In a two-leaf window this upright is the free edge of the leaf that shuts last. It holds the other leaf shut and carries the lock. Zero: its field edge, the foot, the street face. Leaf: 1,460 high, 40 thick.

Rail tenons, 12 thick and 36 long at mid-thickness: heights 20–68, 317–363, 687–733, 1,402–1,440. Each has an 8 mm dowel hole 16 in, at its mid-height. Panel, 10 thick at mid-thickness: 9.5 in, 68–315. Five round-edged slats, 70 x 10, 20° from upright, top toward the room: 9 in, from 409 at 58 pitch. Glass bed: 8 in, 16 deep, 737–1,398.

The other leaf's street half begins 68 out, its room half 83 out; leave 5 edgewise. On the room face: lock centred 39 out at 730; upper rod 55 out, guided at 1,000 and 1,400; lower rod 23 out, guided at 460 and 60; shutter button 25 out at 1,067.5. Screws: lock 4 x 45, 52 above and below its centre, through 18 of metal; guides 3 x 16, 12.3 to either side of the rod, through 4; button 4 x 50, through 25.7.

Wind: 430 N, spread: 215 from this leaf and 215 from the other, which bears on this one. Rain. 300 a year.

The lap is what makes this piece more than a plain stile. From mahogany 78 x 40 mm I cut away the street half over the outer 15 mm. The 20 mm tongue left on the room side overlaps the other leaf by 10 mm and presses it shut, with 5 mm free at both edges for swing and swelling.

The wind on both leaves gives 430 x 1,460 / 8 = 78 N m. Counting only 53 mm of full-thickness wood, behind the 10 mm slat housings, that is under 6 MPa.

Mortises, a 12 mm deep panel groove, the glass rebate and the housings are all routed from the field edge. Mortise corners are drilled for square tenons. The two ends of the glass rebate are squared with a chisel for the pane. Each rail joint gets an 8 mm dowel hole from the room side that stops short of the street face.

Pilot holes on the room face place the lock, its four guides and the button, so the rods line up without measuring at assembly. The guide holes go only 12 mm deep, since the upper rod's guides partly sit on the 20 mm tongue.

CAD program (FreeCAD, mm):

```python
"""Active meeting stile."""

import FreeCAD as App
import Part
from FreeCAD import Vector

SIDES = -1, 1
THICK = 40  # of the whole leaf
EASE = 1.5  # radius on the edges of planed stock
FIT, GAP = 0.2, 2  # play of a glued joint; room beyond a tenon's end
TENON_T, TENON_L, SHOULDER, RELISH = 12, 36, 12, 20
CORNER_D, CORNER_IN = 5, 1.5  # drilled mortise corners let the square tenon in
GROOVE_W, GROOVE_D, GROOVE_PLAY = 10, 12, 0.6
DOWEL_D, DOWEL_L, DOWEL_IN = 8, 32, 16
MID = THICK / 2
GROOVE_Y = MID - (GROOVE_W + GROOVE_PLAY) / 2, MID + (GROOVE_W + GROOVE_PLAY) / 2
# length and pilot diameter of each screw
LONG_SCREW_L, LONG_SCREW_PILOT = 45, 2.8
BUTTON_SCREW_L, BUTTON_SCREW_PILOT = 50, 2.8
SMALL_SCREW_L, SMALL_SCREW_PILOT = 16, 2.1
STILE, RAIL, BOTTOM_RAIL = 78, 70, 80
PANEL_H, LOUVRE_H, GLAZED_H = 225, 300, 645
LAP, MEETING_GAP = 10, 5  # the gap takes the swing of the active leaf's corner and the swelling of four stiles
LOUVRE_Z = BOTTOM_RAIL + PANEL_H + RAIL
GLAZED_Z = LOUVRE_Z + LOUVRE_H + RAIL
GLAZED_MID = GLAZED_Z + GLAZED_H / 2
LEAF_H = GLAZED_Z + GLAZED_H + RAIL
# bottom and top of the tenon on each rail
TENONS = {"Bottom": (RELISH, BOTTOM_RAIL - SHOULDER),
          "Lower": (LOUVRE_Z - RAIL + SHOULDER, LOUVRE_Z - SHOULDER),
          "Lock": (GLAZED_Z - RAIL + SHOULDER, GLAZED_Z - SHOULDER),
          "Top": (LEAF_H - RAIL + SHOULDER, LEAF_H - RELISH)}
SLATS, SLAT_PITCH, SLAT_FIRST = 5, 58, 34
SLAT_W, SLAT_T, SLAT_ANGLE, HOUSING = 70, 10, 20, 10
SLAT_Z = [LOUVRE_Z + SLAT_FIRST + i * SLAT_PITCH for i in range(SLATS)]
LEDGE = 8
LEDGE_Y = 16
CRANK = 16
ARM_T = 8
BUTTON_H, BUTTON_IN = CRANK + FIT + ARM_T, 25
WASHER_T, WAVE_GAP = 0.8, 0.7  # ISO 7089 M4; a DIN 137 M4 wave washer presses from 0.5 to 0.9
BUTTON_STACK = BUTTON_H + WASHER_T + WAVE_GAP
MODULE = 1.5
TEETH = 18
ROD = 8
CASE_H = 15
CASE_SCREW_Y = 52
PLATE_T = 3
SADDLE_WALL = 3
FOOT_T = 4
FOOT_W = 10
GUIDE_Y = (270, LEAF_H / 2 - 60)
GUIDE_WAY = ROD + 0.6
PITCH_R = MODULE * TEETH / 2
ROD_X = PITCH_R - MODULE + ROD / 2


def block(xs, ys, zs):
    """The blank, or a square-sided rebate or groove, between three pairs of faces."""
    return Part.makeBox(xs[1] - xs[0], ys[1] - ys[0], zs[1] - zs[0], Vector(xs[0], ys[0], zs[0]))


def mortise(bottom, top):
    length, width, depth = top - bottom + FIT, TENON_T + FIT, TENON_L + GAP
    mid_z = (bottom + top) / 2
    corners = [Part.makeCylinder(CORNER_D / 2, depth,
                                 Vector(0, MID + i * (width / 2 - CORNER_IN), mid_z + j * (length / 2 - CORNER_IN)),
                                 Vector(-1, 0, 0))
               for i in SIDES for j in SIDES]
    return block((-depth, 0), (MID - width / 2, MID + width / 2),
                 (mid_z - length / 2, mid_z + length / 2)).multiFuse(corners)


def slat_housing(z):
    r = (SLAT_T + FIT) / 2
    a = (SLAT_W + FIT) / 2 - r
    outline = [Part.LineSegment(Vector(0, -a, -r), Vector(0, a, -r)),
               Part.Arc(Vector(0, a, -r), Vector(0, a + r, 0), Vector(0, a, r)),
               Part.LineSegment(Vector(0, a, r), Vector(0, -a, r)),
               Part.Arc(Vector(0, -a, r), Vector(0, -a - r, 0), Vector(0, -a, -r))]
    slot = Part.Face(Part.Wire([g.toShape() for g in outline])).extrude(Vector(-HOUSING, 0, 0))
    slot.Placement = App.Placement(Vector(0, MID, z), App.Rotation(Vector(1, 0, 0), 90 - SLAT_ANGLE))
    return slot


def drill(points, d, depth):
    """Holes into the back of the stile, at points (x, z)."""
    return [Part.makeCylinder(d / 2, depth, Vector(x, THICK, z), Vector(0, -1, 0)) for x, z in points]


# stile
p = block((-STILE, 0), (0, THICK), (0, LEAF_H))
p = p.makeFillet(EASE, [e for e in p.Edges if abs(e.tangentAt(e.FirstParameter).z) > 0.9])
for tenon in TENONS.values():
    p = p.cut(mortise(*tenon))
p = p.cut(block((-GROOVE_D, 0), GROOVE_Y, (BOTTOM_RAIL - SHOULDER, BOTTOM_RAIL + PANEL_H + SHOULDER)))
p = p.cut(block((-LEDGE, 0), (0, LEDGE_Y), (GLAZED_Z - LEDGE, GLAZED_Z + GLAZED_H + LEDGE)))
for z in SLAT_Z:
    p = p.cut(slat_housing(z))

# the active leaf presses the passive one home by this lap
p = p.cut(block((-STILE, -(STILE - LAP - MEETING_GAP)), (0, MID), (0, LEAF_H)))

dowel_holes = [(-DOWEL_IN, sum(tenon) / 2) for tenon in TENONS.values()]
case_pilots = [(-STILE / 2, LEAF_H / 2 + s * CASE_SCREW_Y) for s in SIDES]
saddle_screws = [s * (GUIDE_WAY / 2 + SADDLE_WALL + FOOT_W / 2) for s in SIDES]
guide_pilots = [(-STILE / 2 - way * ROD_X + x, LEAF_H / 2 + way * y)
                for way in (1, -1) for y in GUIDE_Y for x in saddle_screws]

holes = (
    drill(dowel_holes, DOWEL_D, DOWEL_L)
    + drill([(-BUTTON_IN, GLAZED_MID)], BUTTON_SCREW_PILOT, BUTTON_SCREW_L - BUTTON_STACK)
    + drill(case_pilots, LONG_SCREW_PILOT, LONG_SCREW_L - PLATE_T - CASE_H)
    + drill(guide_pilots, SMALL_SCREW_PILOT, SMALL_SCREW_L - FOOT_T)
)
for hole in holes:
    p = p.cut(hole)

result = p.removeSplitter()
Part.show(result)
```
